Please design the rear plate of a robot's electrical box. It takes all incoming lines and carries two circuit boards on its inner side.

Sizes are across from the box's middle and up from the robot's soles. The box has a window from −136 to 136 and from 37 to 125, with a rubber gasket round it. Eight M5 threads lie at (±145, 47), (±145, 115), (±55, 29) and (±55, 133).

To be carried:
- a power socket, body 34 × 60, four M4 screws at 32 × 74
- a signal socket, thread 20, and an air union, thread 16; nuts up to 29 across corners
- a brake board, 68 × 80, holes at 59 × 71, with six buttons to be pressed from outside: columns 20 apart, rows 6 and 22 below its centre
- a measuring board, 112 × 80, holes at 103 × 71
- an M5 earth post

The boards' undersides lie 12 mm inside the plate's outer face. IP67, dust and coolant. 1,500 a year.

The window's 272 mm width sets the layout. The power socket sits at −111, the brake board at −50, the measuring board at 44, and signal and air one above the other at 119. That leaves 4 mm between the boards, and the nuts still clear the window's edge.

The plate is 306 × 120 mm, which covers gasket and screws. It is 3.04 mm S235, laser cut and then drilled in a jig. Steel of this thickness takes press-in standoffs (4.2 mm holes) and the earth post (7.1 mm), so no screw for the boards passes through to the wet side. Standoffs and post must be of the blind kind, closed at the plate's outer face; through-threaded standoffs would leave eight threads open to the coolant.

The eight screws are at most 110 mm apart along the gasket. The power opening is 35 × 61 mm, half a millimetre larger than the socket all round. Six 9 mm holes take sealed rubber caps over the brake buttons. The earth post sits between the power socket's two upper screws, where the socket's flange covers it outside. A press-in post of this size needs about 8 mm from its centre to the edge of the power opening, or the strip beside it bulges and the post may turn as its screw is tightened. In line with the two screws, at 118, it would have only 6.5 mm. So it sits 1.5 mm above their line, at 119.5, and has 8 mm; the flange reaches up to 124 and still covers it.

The model, in CadQuery:

```python
"""Connector plate. x runs to the robot's left, y up from its soles; z = 0 is the outer face, and the boards are on the +z side."""

import cadquery as cq


def corners(u, v, about=(0, 0)):
    return [(about[0] + a * u, about[1] + b * v) for a, b in ((1, 1), (-1, 1), (-1, -1), (1, -1))]


BOX_MIDDLE = (0, 81)
SHEET = 3.04
PANEL, PANEL_CORNER = (306, 120), 6
PANEL_BOLTS = corners(145, 34, BOX_MIDDLE) + corners(55, 52, BOX_MIDDLE)
POWER_INLET, SIGNAL_INLET, AIR_INLET = (-111, 81), (119, 103), (119, 58)
POWER_INSERT, INLET_BOLTS = (17, 30), corners(16, 37, POWER_INLET)  # the insert's half width and half height
INSERT_CORNER, INSERT_GAP = 4, 0.5
EARTH_POST, EARTH_POST_AT = 7.1, (POWER_INLET[0], 119.5)  # its centre is 8 from the power opening, so that the strip between doesn't bulge
BRAKE_BOARD, BRAKE_BOARD_AT = (68, 80), (-50, 81)
MEASURING_BOARD, MEASURING_BOARD_AT = (112, 80), (44, 81)
BOARD_MARGIN = 4.5
STANDOFF = 4.2
BUTTONS = [(u, v) for v in (-6, -22) for u in (-20, 0, 20)]


def board_holes(size, about=(0, 0)):
    return corners(size[0] / 2 - BOARD_MARGIN, size[1] / 2 - BOARD_MARGIN, about)


STANDOFFS = board_holes(BRAKE_BOARD, BRAKE_BOARD_AT) + board_holes(MEASURING_BOARD, MEASURING_BOARD_AT)

power_opening = (
    cq.Workplane("XY")
    .center(*POWER_INLET)
    .rect(2 * (POWER_INSERT[0] + INSERT_GAP), 2 * (POWER_INSERT[1] + INSERT_GAP))
    .extrude(SHEET)
    .edges("|Z")
    .fillet(INSERT_CORNER + INSERT_GAP)
)

result = (
    cq.Workplane("XY")
    .center(*BOX_MIDDLE)
    .rect(*PANEL)
    .extrude(SHEET)
    .edges("|Z")
    .fillet(PANEL_CORNER)
    .cut(power_opening)
    .faces(">Z")
    .workplane(origin=(0, 0, 0))
    .pushPoints(PANEL_BOLTS)
    .hole(5.5)
    .pushPoints([SIGNAL_INLET])
    .hole(20.4)
    .pushPoints([AIR_INLET])
    .hole(16.4)
    .pushPoints([(BRAKE_BOARD_AT[0] + a, BRAKE_BOARD_AT[1] + b) for a, b in BUTTONS])
    .hole(9)
    # socket holes
    .pushPoints(INLET_BOLTS)
    .hole(4.5)
    # standoff holes
    .pushPoints(STANDOFFS)
    .hole(STANDOFF)
    # earth post hole
    .pushPoints([EARTH_POST_AT])
    .hole(EARTH_POST)
)
```
